Inside a boat's mast, hot engine-room air rises from a round shaft and leaves through a louvre in the port wall, and spray that blows in there must not fall down the shaft. From the middle of the shaft's foot on a flat base, the shaft is 145 mm across outside, 135 inside and 183 high, the louvre's 145 mm spigot comes in 99 mm up and 4 mm aft, measured 135 mm to port, and slopes 11° down toward the shaft, and M6 bolts stand at 153 mm to either side, 60 mm fore and aft. There is room for 344 mm in width, 440 in height and 110 mm forward of the middle; separate plates, welded on later, close fore and aft ends but for a drain gap, and 200 a year are wanted.

What is asked for is a cover that lets air turn and water drop. I fold it from one laser-cut strip of 2 mm 5052 aluminium, which bends and welds well and stands salt air. It stays uncoated, because the end plates are welded to it.

The section is a hat 270 mm wide and 225 high, with 32 mm feet for the bolts. It is 196 mm long, so it ends 98 mm ahead of the middle, inside the 110 mm allowed.

Under the roof, 40 mm stay free above the shaft. Round the edge of its 135 mm bore that opens 3.14 x 135 x 40 = 17,000 mm², more than the bore's own 14,300.

Between shaft and side walls about 60 mm are left. Spray from the louvre falls there, beside the shaft, and runs out at the ends.

The port wall has a 150 mm hole, which leaves the spigot, 145 / cos 11° = 148 mm high at its slope, a little play. Its top edge lies 9 mm below the shaft's mouth.

The model, in CadQuery:

```python
"""Extract hood. A water trap over the blower's shaft: what comes in at the louvre falls beside the shaft, and runs out under the ends to the mast's drains."""

import cadquery as cq

CLEAR = {3: 3.4, 4: 4.5, 5: 5.5, 6: 6.6, 8: 9, 10: 11, 12: 13.5, 16: 17.5}  # clearance holes by thread
MAST_FOOT, DECK_FALL = 1768, 1 / 30  # the plinth: its height over the stern, and its fall toward the bow
EXTRACT_AT = 630
DUCT = 145
LOUVRE_AT = 1865
EXTRACT_HOOD = 196
EXTRACT_BOLTS = 120
HOOD = (270, 225, 32, 560, 2)
HOOD_BOLTS = (306, 200)


def bend_radius(sheet):
    return 1.5 * sheet if sheet > 2 else 1.25 * sheet


def on_plinth(x, y):
    return cq.Plane((x, y, MAST_FOOT - y * DECK_FALL), (1, 0, 0), (0, DECK_FALL, 1))


PEDESTAL_SIDE = cq.Plane((258, 440, 1758), (-0.01, 1, 0), (1, 0.01, 0.19))


def on_side(face, y, z):
    """The spot of a side facet at y and z."""
    n, p = face.zDir, face.origin
    return cq.Vector(p.x - (n.y * (y - p.y) + n.z * (z - p.z)) / n.x, y, z)


def hat(wide, high, foot, sheet):
    """Outline of a hat section by its outside sizes, standing on z = 0."""
    end, outer, inner = wide / 2 + foot, wide / 2, wide / 2 - sheet
    under = [(end, 0), (inner, 0), (inner, high - sheet)]
    over = [(end, sheet), (outer, sheet), (outer, high)]
    return [(-x, z) for x, z in under] + under[::-1] + over + [(-x, z) for x, z in over[::-1]]


def duct_centre():
    """The louvre's axis where it meets the hood's side, in the hood's y and z."""
    wide, _, _, _, sheet = HOOD
    seat, n = on_side(PEDESTAL_SIDE, EXTRACT_AT, LOUVRE_AT), PEDESTAL_SIDE.zDir
    meet = seat - n * ((seat.x - (wide - sheet) / 2) / n.x)
    _, y, z = on_plinth(0, EXTRACT_AT).toLocalCoords(meet).toTuple()
    return round(y), round(z)


wide, high, foot, _, sheet = HOOD


def bends(*heights):
    """Picks the edges of the bends at these heights, without the ends of the feet."""
    return lambda e: abs(e.Center().x) < wide / 2 + 1 and round(e.Center().z, 3) in heights


hood = (
    cq.Workplane("XZ")
    .polyline(hat(wide, high, foot, sheet))
    .close()
    .extrude(EXTRACT_HOOD / 2, both=True)
)
hood = hood.edges("|Y").filter(bends(sheet, high - sheet)).fillet(bend_radius(sheet))
hood = hood.edges("|Y").filter(bends(0, high)).fillet(bend_radius(sheet) + sheet)

bolts = (
    cq.Workplane("XY")
    .rarray(HOOD_BOLTS[0], EXTRACT_BOLTS, 2, 2)
    .circle(CLEAR[6] / 2)
    .extrude(sheet + 1)
)
duct = (
    cq.Workplane("YZ", origin=(-wide / 2, *duct_centre()))
    .circle((DUCT + 5) / 2)
    .extrude(sheet + 1)
)

result = hood.cut(bolts).cut(duct)
```
